When a transformer's core and coils, 345 kg on a crane, go down into the oil tank, nobody can see the bottom. Two of these parts on the tank's steel floor must steer the load into place and then keep its foot from shifting on the road. Each meets an 18 mm hole through a wooden core foot 35 mm thick, whose underside ends up 5 mm above the floor. They stay in hot oil for life; 600 a year.

Steering blind calls for a generous lead-in, and holding calls for a straight shank. The pin is therefore a 16 mm cylinder that tapers over its last 12 mm to an 8 mm tip. The tip finds the 18 mm hole from up to 5 mm off centre, and the shank then leaves 1 mm all round.

At 36 mm long, the pin stops 4 mm short of the foot's upper face. Its straight part reaches 24 mm up, so 19 mm of it bear in the wood. If the load pushed sideways with its whole weight, each pin would take 1.7 kN. At about 15 mm above the floor that is some 60 MPa in bending.

It is turned from bright S235 bar, which welds readily to the floor.

CAD program (build123d, mm):

```python
"""Guide pin."""

from build123d import *

GUIDE_D = 16
GUIDE_L = 36
GUIDE_LEAD = (4, 12)


def outline(points, radius=0):
    face = Face(Wire.make_polygon([Vector(p) for p in points]))
    return face.fillet_2d(radius, face.vertices()) if radius else face


def turned(profile, mode=Mode.ADD):
    """Revolves corners (r, z), or (r, z, fillet), about z."""
    face = outline([p[:2] for p in profile])
    for r, z, *radius in profile:
        if radius:
            face = face.fillet_2d(radius[0], [face.vertices().sort_by_distance((r, z, 0))[0]])
    revolve(Plane.XZ * face, Axis.Z, mode=mode)


with BuildPart() as part:
    turned([(0, 0), (GUIDE_D / 2, 0), (GUIDE_D / 2, GUIDE_L - GUIDE_LEAD[1]), (GUIDE_LEAD[0], GUIDE_L), (0, GUIDE_L)])

result = part.part
```
